- Seals a round glass window into the metal cover of an instrument, and keeps the glass off the metal.
- Cover: a pocket 70.4 mm wide and 5 mm deep. Its flat floor, the datum, has a 56 mm opening to look through. Nothing may show in that opening.
- Glass: toughened disc, 70 mm across and 5 mm thick, laid on top of this part.
- Clamping: a ring with an M74 x 1 thread presses on the back of the glass. The fitter turns it a fifth of a turn past first contact, which is 0.2 mm. The glass must then still stand at least 0.5 mm proud of the pocket, so that the ring touches nothing else.
- Environment: dust and water jets (IP65), room air from -10 to 45 °C.
- 3,000 a year, one per instrument.

A flat ring cut from 1 mm NBR sheet does the job. A steel-rule die cuts both edges in one stroke.

- **Thickness:** the clamping ring closes by 0.2 mm, which squeezes 1 mm of rubber by 20%. That is enough to follow small faults in the turned seat. The 0.8 mm left holds the glass 0.8 mm proud of the 5 mm pocket, above the 0.5 mm asked for.
- **Outside:** 70 mm, the same as the glass, so its whole edge is carried. The pocket centres the gasket with 0.2 mm all round.
- **Bore:** 60 mm stays 2 mm back from the edge of the 56 mm opening. Squeezed rubber has to go somewhere: 1,021 mm² x 0.2 mm is 204 mm³. Even if all of it moved inwards, the edge would creep by 1.4 mm and stay short of the opening.
- **Width:** the 5 mm band that results is wide enough to handle and lay flat.

The part in build123d (millimetres):

```python
"""Window gasket."""

from build123d import *

CUT = Mode.SUBTRACT
WINDOW_D = 70
GASKET_T = 1
GASKET_BORE = 60


def turned(*steps, mode=Mode.ADD):
    """Revolves (diameter, z) steps about z, at each current location."""
    with BuildPart() as body:
        with BuildSketch(Plane.XZ):
            Polygon((0, steps[0][1]), *[(d / 2, z) for d, z in steps], (0, steps[-1][1]), align=None)
        revolve()
    add(body.part, mode=mode)


def rod(d, z0, z1, mode=Mode.ADD):
    turned((d, z0), (d, z1), mode=mode)


d = WINDOW_D
bore = GASKET_BORE
z0 = 0
z1 = GASKET_T

with BuildPart() as body:
    rod(d, z0, z1)
    rod(bore, z0, z1, CUT)

result = body.part
```
